Two coil springs press the platform of a laboratory shaker onto its bearings. Each spring needs a piece that holds its upper end still.

- The spring is 15 mm outside and 11.8 mm inside, of 1.6 mm wire. It is 38 mm long when free and has a rate of 4.6 N/mm.
- A fixed upright screw with a plain 6 mm shank runs through it. The underside of the screw's 10 mm head is 25.5 mm above the spring's lower seat.
- The piece goes between head and spring, and must leave the spring pressing with 62 to 67 N.
- The spring's lower end follows the platform round a circle of 1.5 mm radius at up to 1,500 rpm. The upper end must stay within 1 mm of the screw's axis and must not slip off.
- It works inside the case, where it stays dry.
- Two per machine, 4,000 a year.

Thickness sets the spring's force here. A 1.5 mm disc under the screw's head leaves the spring 24 mm, so it is squeezed by 14 mm and presses with 14 × 4.6 = 64 N.

The disc is 17 mm across and covers the whole end coil. Below it a spigot of 10.2 mm fits inside the spring with 0.8 mm all round, which keeps the upper end centred while the lower one circles. It is 2 mm long, a little more than the 1.6 mm wire, so it holds the end coil. The 6.1 mm bore slides over the screw's shank.

The coil pushes 1.6 mm outside the spigot, where the disc is thinnest. That gives 64 × 1.6 / (π × 10.2 × 1.5² / 6) = 9 MPa, so steel has ample strength at this thickness.

All faces are round about one axis. The cap is therefore turned from bar in free-cutting steel, drilled and parted off.

CAD program (build123d, mm):

```python
"""Spring cap."""

from math import radians, tan
from build123d import *

CUT = Mode.SUBTRACT
SPRING_SEAT_D = 17
CAP_T = 1.5
CAP_BORE = 6.1
CAP_SPIGOT = (10.2, 2)


def pegs(places, d, z0, z1, draft=0, mode=Mode.ADD, on=Location(), d1=None):
    """Round pegs from z0 to z1, which narrow by the draft, or to d1."""
    d1 = d - 2 * abs(z1 - z0) * tan(radians(draft)) if d1 is None else d1
    axis = Plane((0, 0, z0), z_dir=(0, 0, z1 - z0))
    peg = Solid.make_cylinder(d / 2, abs(z1 - z0), axis) if d1 == d else Solid.make_cone(d / 2, d1 / 2, abs(z1 - z0), axis)
    add([on * Pos(*p) * peg for p in places], mode=mode)


def holes(places, d, z0, z1, draft=0, on=Location(), d1=None):
    pegs(places, d, z0, z1, draft, CUT, on, d1)


d, h = CAP_SPIGOT
with BuildPart() as cap:
    pegs([(0, 0)], SPRING_SEAT_D, 0, CAP_T)
    pegs([(0, 0)], d, -h, 0)
    holes([(0, 0)], CAP_BORE, -h, CAP_T)

result = cap.part
```
